A blocky sight is fitted on the front of a toy cannon's scope, in a colour of its own. It has no function beyond looking right and staying on.

Datum: centre of the rear end of the plug that carries it; x across, y forward, z up.

- The plug is 7 mm long and 10.6 mm wide. It is 10.6 mm high at the rear and 10.2 mm at its front end.
- A round scope tube, 9.6 mm in diameter, joins the plug from behind and runs on to y 2.
- The sight goes on from the front and is fixed for good.
- Under the sight, the cannon's body comes up to 14.7 mm below the plug's centre.
- The whole cannon may weigh 26 g and hangs from a small robot's fist, so little of that is left for this part.
- It gets dropped; children from three years handle it.
- 100,000 a year.

The plug gives the inside: a hollow 11 mm wide and 10.8 mm high at its mouth, for bonding. At the plug's rear it is 0.2 mm clear on each side, and 0.1 mm above and below. It tapers by 0.6° a side, so that it strips off its core. The plug's sides don't taper, so at its front end a hollow 10.8 mm wide would leave only 0.02 mm on each side. That is less than mouldings vary, so the sight could jam, and there would be no room for glue. At 11 mm, 0.12 mm a side is left there. The core is a slide from the rear, and the mould itself parts on the sight's middle plane. The hollow ends 1.6 mm ahead of the plug, so by itself it wouldn't set the sight's depth. An upright rib on its floor, 1.6 mm high and 1 mm thick, lands on the middle of the plug's end and does.

Outside, the block is 14 mm wide, which leaves side walls of 1.5 mm. Its front leans forward towards the top, and the edges round both sides are chamfered by 0.6 mm for small hands. The four edges that run across, from side to side, are rounded, as the top front one would otherwise be a sharp 75°. Their radius is 0.8 mm in the middle, so that the draft still leaves over 0.6 mm at the chamfers. Three slots on each side are decoration. They are 0.7 mm deep, so 0.8 mm of wall remains, and they face the two mould halves, so they need no slides.

The leaning front is solid, from about 2.5 mm thick at the bottom of the hollow to 5.4 at its top. It may sink a little there, which I accept on a cheap ABS piece to keep the core simple.

The model, in CadQuery:

```python
"""Sight. The centre of the plug's rear end, the brief's datum, lies at x 0, y 4, z 47 here."""

import math
import cadquery as cq

WALL = 1.6
DRAFT = 1
LUG_DRAFT = 0.6
SIGHT_SIDE, SIGHT_HALF = [(3.5, 40, 0.8), (14.5, 39.4, 0.8), (18.5, 54.4, 0.8), (3.5, 54.4, 0.8)], 7
SIGHT_PLUG, SIGHT_SLOTS = [(4, 41.7), (11, 41.9), (11, 52.1), (4, 52.3)], [43.4, 47, 50.6]


def outline(points, height, inset):
    """The wire of a rounded outline at x = height, set in all round by inset."""
    spots = [cq.Vector(u, v) for u, v, _ in points]
    corners = []
    for k, spot in enumerate(spots):
        come = (spot - spots[k - 1]).normalized()
        go = (spots[(k + 1) % len(spots)] - spot).normalized()
        turn = come.getAngle(go)
        tip = spot + cq.Vector(0, 0, 1).cross(come + go) * (inset / (1 + come.dot(go)))
        radius = max(points[k][2] - inset, 0.2)
        leg = radius * math.tan(turn / 2)
        middle = tip + (go - come).normalized() * (radius / math.cos(turn / 2) - radius)
        corners.append((tip - come * leg, middle, tip + go * leg))

    start = corners[0][0]
    wire = cq.Workplane("YZ", origin=(height, 0, 0)).moveTo(start.x, start.y)
    for k, (first, middle, last) in enumerate(corners):
        if k:
            wire = wire.lineTo(first.x, first.y)
        wire = wire.threePointArc((middle.x, middle.y), (last.x, last.y))
    return wire.close().val()


def slab(points, half, edge):
    """An outline drafted both ways from its plane, with chamfered edges."""
    rise = half * math.tan(math.radians(DRAFT))
    levels = [(-half, rise + edge), (edge - half, rise), (0, 0), (half - edge, rise), (half, rise + edge)]
    return cq.Workplane(obj=cq.Solid.makeLoft([outline(points, *level) for level in levels], True))


def sight_room():
    """The hollow by which the sight sits on its plug, carried out through its open rear."""
    half = SIGHT_HALF - WALL + 0.1  # the plug's sides don't taper, so the hollow needs more room across
    bottom, top = SIGHT_PLUG[0][1] - 0.1, SIGHT_PLUG[3][1] + 0.1
    start, end = SIGHT_SIDE[0][0] - 0.5, SIGHT_PLUG[1][0] + WALL
    return (
        cq.Workplane(cq.Plane((0, start, (bottom + top) / 2), (-1, 0, 0), (0, 1, 0)))
        .rect(2 * half, top - bottom)
        .extrude(end - start, taper=LUG_DRAFT)
    )


# the rib that lands on the plug's end
rib = (
    cq.Workplane("XZ", origin=(0, SIGHT_PLUG[1][0] + WALL + 0.2, 47))
    .rect(1, 8)
    .extrude(WALL + 0.2, taper=DRAFT)
)

sight = slab(SIGHT_SIDE, SIGHT_HALF, 0.6).cut(sight_room()).union(rib)

for side in (1, -1):
    slots = (
        cq.Workplane(cq.Plane((side * SIGHT_HALF, 0, 0), (0, -side, 0), (-side, 0, 0)))
        .pushPoints([(-side * 9, z) for z in SIGHT_SLOTS])
        .rect(6, 2)
        .extrude(0.7, taper=10)
    )
    sight = sight.cut(slots)

result = sight
```
